- Carries three swinging blades under a mower; turns at 3,500 rpm.
- Datum: underside of the blades, z 0; the disc's axis.
- Hub: face 27 across at z 9, with a spigot 11 across and 2.5 long below it; three M4 threads at radius 9.75, at 30°, 150° and 270°. Screw heads are 8 across and 3.1 high.
- Blades: 0.6 thick, 18 wide, reaching 26 beyond the pivot and 9 behind it. Pivots at radius 53.5, at 90°, 210° and 330°, on M4 screws with a shoulder 5.5 x 1.2. Each blade pulls outward with 22 N and must be free to fold right back.
- Room: a shield above at z 14.2 and around at radius 82.5.
- Blades are changed by the owner, who needs a way to hold the disc still.
- Stones, wet grass; 30,000 a year.

Blades are changed often, so their screws need metal threads: each pivot has a boss 10.6 across and 7 high for a heat-set M4 insert, 5 across and 6 long. The wall of 2.6 to 2.8 round it holds the 22 N pull with ease. The hole is 4.6 across, which gives the insert's knurls 0.2 of plastic all round to melt into. In a hole of 5, as wide as the insert itself, they would find none, and the insert could turn or pull out with its blade. If the insert's maker states another size, the hole takes that.

The disc is moulded in PA6-GF30, 3 mm thick, for stiffness and for blows from stones. Its radius of 66 covers the pivots and leaves 14 mm of blade outside.

The outer underside lies at z 1.2, the length of the screw's shoulder. A 0.6 blade therefore keeps 0.6 of play and swings freely. Toward the middle the disc rises to z 6. That lifts the undersides of the hub screws' heads to z 2.9, above the outer underside and out of the grass.

A rim 6 mm high, twice the disc's thickness, stiffens the edge. Three 8 mm holes at radius 46 take a rod by which the owner holds the disc while the blades are changed.

The model, in CadQuery:

```python
"""Blade disc. z from the blades' underside.."""

import math
import cadquery as cq

CLEAR = {2: 2.4, 2.2: 2.6, 2.9: 3.3, 3: 3.4, 3.5: 3.9, 4: 4.5, 4.2: 4.6}
CUT_D = 160
BLADE_L = 35
BLADE_W = 18
BLADE_EYE = 9
PIVOT_R = round(math.sqrt((CUT_D / 2) ** 2 - (BLADE_W / 2) ** 2) - (BLADE_L - BLADE_EYE), 1)
DISC_R, DISC_RIM_Z, DISC_PAD_Z, DISC_T = 66, 1.2, 6, 3
HUB_SPIGOT_D = 11
HUB_PCD = 19.5


def polar(radius, degrees):
    return radius * math.cos(math.radians(degrees)), radius * math.sin(math.radians(degrees))


def hub_screws():
    return [polar(HUB_PCD / 2, 30 + 120 * k) for k in range(3)]


def pivots():
    return [polar(PIVOT_R, 90 + 120 * k) for k in range(3)]


under = [(HUB_SPIGOT_D / 2 + 0.05, DISC_PAD_Z), (17, DISC_PAD_Z), (36, DISC_RIM_Z), (DISC_R, DISC_RIM_Z)]
rim = [(DISC_R - 0.1, DISC_RIM_Z + 6), (DISC_R - 2.4, DISC_RIM_Z + 6), (DISC_R - 2.6, DISC_RIM_Z + DISC_T)]
top = [(r, z + DISC_T) for r, z in under[-2::-1]]
disc = cq.Workplane("XZ").polyline(under + rim + top).close().revolve(360, (0, 0, 0), (0, 1, 0))

posts = cq.Workplane("XY").workplane(offset=DISC_RIM_Z + 1).pushPoints(pivots()).circle(10.6 / 2).extrude(6, taper=2)
disc = disc.union(posts)

# for heat-set inserts M4, 5 across: their knurls melt 0.2 into the wall
disc = disc.cut(cq.Workplane("XY").pushPoints(pivots()).circle(2.3).extrude(12))
disc = disc.cut(cq.Workplane("XY").pushPoints(hub_screws()).circle(CLEAR[4] / 2).extrude(12))
# to pin the disc while blades are changed
disc = disc.cut(cq.Workplane("XY").polarArray(46, 30, 360, 3).circle(4).extrude(12))

result = disc
```
